When a benchtop centrifuge's lid is shut, a hook in the body pulls it down onto the gasket. It pulls on two of these pieces, which stand back to back under the lid, one on each side of the line of pull. Heights are below the lid's underside.
- Lid: M5 threads 15.5 and 28.5 mm from the line of pull, on each side. The deck lies at 8 mm.
- Hook: 4.8 mm thick, pulls at 30 mm. Its nose is 10 mm high and may start up to 8 mm higher.
- Lower end: at 37 mm it presses a switch. A fixed stop for a slammed lid waits 0.8 mm lower, 2.5 to 5.5 mm ahead of centre.
- Passage for the pair: 22 mm front to rear, 10 mm across.
- Pull, if the lid jams at mid-stroke: 2 N m / 4 mm = 500 N on the pair. The hook hangs on an eccentric, so a later jam is pulled harder: 1,030 N with 0.5 mm to go, and more beyond.
- 6,000 pieces a year.

Each piece is an L of 3.04 mm S355 steel, laser cut, bent once and zinc plated. Welded back to back, two of them put a foot on each side of the line of pull, so the pull on the lid is straight. A single L would be pulled beside its screws and twist.

The hook enters a window 8 mm wide and 20 mm high. That takes the 10 mm nose and its 8 mm of travel. Below it remains a bar 7 mm high, which bends at 40 MPa even if one piece takes all 500 N.

The foot is weaker. At the first screw 12.5 mm of width is left, so 250 N x 15.5 mm / 19.3 mm³ = 201 MPa at most, against 355 MPa yield. A 3.7 mm screw head under it still clears the deck by 1.3 mm.

A jam with 0.5 mm to go puts 515 N on each foot. The weld keeps the uprights from tilting, which halves the moment at the screw: 207 MPa. Beside the upright the foot is 18 mm wide, so there it is 515 N x 15.5 mm / 27.7 mm³ = 288 MPa at most. The feet could yield from 1,270 N on the pair, which the eccentric, with friction left out, reaches 0.3 mm before its end. Whether the lid gives enough to stay below that is open: lock a sample lid onto two equal steel blocks, set on the deck just outside the two feet. Start with blocks 8.2 mm high, add 0.2 mm shims under both until the eccentric stalls or no longer starts, and look for bent feet after each pull.

The upright is 18 mm wide. Its lower corners are rounded by 3 mm, which leaves 12 mm flat for switch and stop.

The part in build123d (millimetres):

```python
"""Striker. Two are welded back to back, so that a pull on the lid is straight."""

from build123d import *

PLATE = 3.04
CLEAR = {3: 3.4, 4: 4.5, 5: 5.5, 6: 6.6}
LID_PLATE_Z = 266
CATCH_Z = 236
STRIKER_TIP = 229
STRIKER_SCREWS = (15.5, 28.5)


def folded(points, t, r=None):
    """The section of a bent sheet, from the corners of its middle line; the inside radius is one thickness unless given."""
    with BuildSketch() as section:
        with BuildLine():
            FilletPolyline(*points, radius=(r or t) + t / 2)
        trace(line_width=t)
    return section.sketch


def turned(profile):
    """A solid of revolution about z, from (radius, height) corners; a third number rounds that corner."""
    with BuildPart() as part:
        with BuildSketch(Plane.XZ):
            add(rounded(profile))
        revolve(axis=Axis.Z)
    return part.part


def rounded(corners):
    """A polygon; a third number rounds that corner."""
    with BuildSketch() as outline:
        add(Face(Wire.make_polygon([c[:2] for c in corners])).located(Location()))
        for x, y, r in (c for c in corners if len(c) > 2):
            fillet(outline.vertices().sort_by_distance((x, y, 0))[0], r)
    face = outline.face()
    return face if face.normal_at().Z > 0 else -face


def holes(plane, places, d, depth, blind=False):
    """Cuts round holes to that depth on both sides of the plane, in the piece being built; a blind one ends in the drill's point."""
    tip = depth + 0.3 * d * blind
    hole = turned([(0, -tip), (d / 2, -depth), (d / 2, depth), (0, tip)])
    add([plane.location * Pos(*p) * hole for p in places], mode=Mode.SUBTRACT)


m, drop = PLATE / 2, STRIKER_TIP - LID_PLATE_Z
with BuildPart() as striker:
    with BuildSketch(Plane.YZ):
        add(folded([(m, drop), (m, -m), (STRIKER_SCREWS[1] + 7, -m)], PLATE))
    extrude(amount=9, both=True)
    fillet(striker.edges().filter_by(Axis.Y).group_by(Axis.Z)[0], 3)
    with BuildSketch(Plane.XZ):
        with Locations((0, CATCH_Z - LID_PLATE_Z + 10)):
            RectangleRounded(8, 20, 1)
    extrude(amount=PLATE, both=True, mode=Mode.SUBTRACT)
    holes(Plane.XY, [(0, y) for y in STRIKER_SCREWS], CLEAR[5], PLATE)

result = striker.part
```
